This housing joins a solar panel's two poles to its leads. Datum: centre of its glued foot, z up, x along the leads.

- Foot on film, over a 0.6 mm silicone bed. Rim at z = 17.
- Copper tails, 5 x 0.3 mm, enter from below at x = ±24, y = 0.
- Two contacts, 15 x 0.8 mm, lie from x = ±2 to ±32, with 2.5 mm holes at x = ±15.5, y = ±3. Upright lugs at ±32 reach z = 11.5.
- Leads, 5 mm across, leave both ends at z = 8.5. Each gland has an M14 x 1.5 nut (stop at x = ±46, neck mouth at ±56) and a rubber cone, 9 mm wide, 6 degrees per side, driven 3 mm in.
- Lid: lip 85.7 x 17.7 mm; hooks at x = ±36.5, 4.2 mm wide, barbs spanning y = ±4.65 to ±5.35, catching upward at z = 7.85.
- 50 N on a lead; silicone potting; 120 C near a diode; self-extinguishing.
- 20,000 a year.

Heat, flame and a threaded neck at each end call for flame-retardant PBT with 30% glass, injection moulded. The body is 90 x 22 x 17 mm with walls of about 2 mm and 1 degree of draft. The tool parts through the necks' axis, so their outside needs no slides.

Each neck has a 16 mm shoulder as the nut's stop and a 6 degree seat that matches the rubber cone.

The tails come up through floor windows of 10 x 5 mm. Two further windows let posts of the tool form the undersides of the lid's ledges, at z = 8, without lifters. At least 4.5 mm of floor stays between windows for the adhesive.

The ledges sit on four ribs. These also stand up to 0.4 mm behind the lugs and back them, through the potting, if a lead is pulled. Four 2 mm pegs pass through the contacts' holes and are heat-staked to 3.8 mm heads.

The part in build123d (millimetres):

```python
"""Junction box."""

from math import radians, tan
from build123d import *

TAIL_X = 24
BOX_L = 90
BOX_W = 22
BOX_H = 17
BOX_R = 3
WALL = 2
FLOOR = 1.6
DRAFT = 1
ROOT_R = 0.4
SLOPE = tan(radians(DRAFT))
ROOM_L, ROOM_W = BOX_L - 2 * WALL, BOX_W - 2 * WALL
WINDOW_L = 10
WINDOW_W = 5
RIB_Y, RIB_T, RIB_GAP = 5.6, 1.3, 0.4  # potting fills the gap between rib and lug
LEDGE_L, LEDGE_Y, LEDGE_Z, LEDGE_H, LEDGE_WINDOW = 5, 4.8, 8, 2, 6
HOOK_X = 36.5
PEG_X = 15.5
PEG_Y = 3
PEG_D = 2
HEAD_D = 3.8
HEAD_H = 1
CONTACT_T = 0.8
LUG_X = 32
GLAND_Z, SHOULDER_D, SHOULDER_X = 8.5, 16, 46
NECK_D = 14
NECK_L = 10
MOUTH_X = SHOULDER_X + NECK_L
SEAT_D = 9
SEAT_A = 6
SEAT_SLOPE = tan(radians(SEAT_A))
UP = (Align.CENTER, Align.CENTER, Align.MIN)


def box_room():
    """The inside of the box, from its rim down to its floor."""
    with BuildPart() as room:
        with BuildSketch(Plane.XY.offset(BOX_H)):
            RectangleRounded(ROOM_L, ROOM_W, BOX_R - WALL)
        extrude(amount=FLOOR - BOX_H, taper=DRAFT)
        fillet(room.edges().group_by(Axis.Z)[0], ROOT_R)
    return room.part


def box_windows():
    """Openings in the floor, for the tails and under the ledges; 4.5 mm or more of bonded floor lies round each."""
    with BuildPart() as windows:
        with BuildSketch():
            with GridLocations(2 * TAIL_X, 0, 2, 1):
                RectangleRounded(WINDOW_L, WINDOW_W, BOX_R - WALL)
        extrude(amount=FLOOR, taper=DRAFT)
        with BuildSketch():
            with GridLocations(2 * HOOK_X, 0, 2, 1):
                Rectangle(LEDGE_WINDOW, 2 * (RIB_Y + LEDGE_Z * SLOPE))
        extrude(amount=LEDGE_Z, taper=DRAFT)
    return windows.part


def neck_bore():
    """The tapered seat of the seal, at the +x end; the rubber bulges into its inner half."""
    depth = MOUTH_X - ROOM_L / 2 + WALL / 2
    with BuildPart() as bore:
        with Locations(Pos(MOUTH_X, 0, GLAND_Z) * Rot(0, -90, 0)):
            Cone(SEAT_D / 2, SEAT_D / 2 - depth * SEAT_SLOPE, depth, align=UP)
    return bore.part


staked = True

rib_top, rib_from, rib_to = LEDGE_Z + LEDGE_H, LUG_X + RIB_GAP, (ROOM_L + WALL) / 2
with BuildPart() as box:
    for height in (BOX_H - GLAND_Z, -GLAND_Z):
        with BuildSketch(Plane.XY.offset(GLAND_Z)):
            RectangleRounded(BOX_L, BOX_W, BOX_R)
        extrude(amount=height, taper=DRAFT)
    for d, x in ((SHOULDER_D, SHOULDER_X), (NECK_D, MOUTH_X)):  # gland necks
        with BuildSketch(Plane.YZ):
            with Locations((0, GLAND_Z)):
                Circle(d / 2)
        extrude(amount=x, both=True)
    for hollow in (box_room(), neck_bore(), Rot(0, 0, 180) * neck_bore()):
        add(hollow, mode=Mode.SUBTRACT)
    with BuildSketch(Plane.XY.offset(rib_top)):  # ribs back the lugs against a pull on the leads
        with GridLocations(rib_from + rib_to, 2 * RIB_Y + RIB_T, 2, 2):
            Rectangle(rib_to - rib_from, RIB_T)
    extrude(amount=FLOOR - rib_top, taper=-DRAFT)
    add(box_windows(), mode=Mode.SUBTRACT)
    with BuildSketch(Plane.YZ.offset(-HOOK_X), Plane.YZ.offset(HOOK_X)):  # ledges on them take the lid's hooks
        Polygon((LEDGE_Y, LEDGE_Z), (RIB_Y, LEDGE_Z), (RIB_Y, rib_top), (LEDGE_Y, LEDGE_Z + LEDGE_H / 4), align=None)
        mirror(about=Plane.YZ)
    extrude(amount=LEDGE_L / 2, both=True)
    with Locations((0, 0, FLOOR)), GridLocations(2 * PEG_X, 2 * PEG_Y, 2, 2):  # pegs, heat-staked over the contacts
        Cylinder(PEG_D / 2, CONTACT_T, align=UP)
        with Locations((0, 0, CONTACT_T)):
            d = HEAD_D if staked else PEG_D
            Cylinder(d / 2, HEAD_H * (HEAD_D / d) ** 2, align=UP)

result = box.part
```
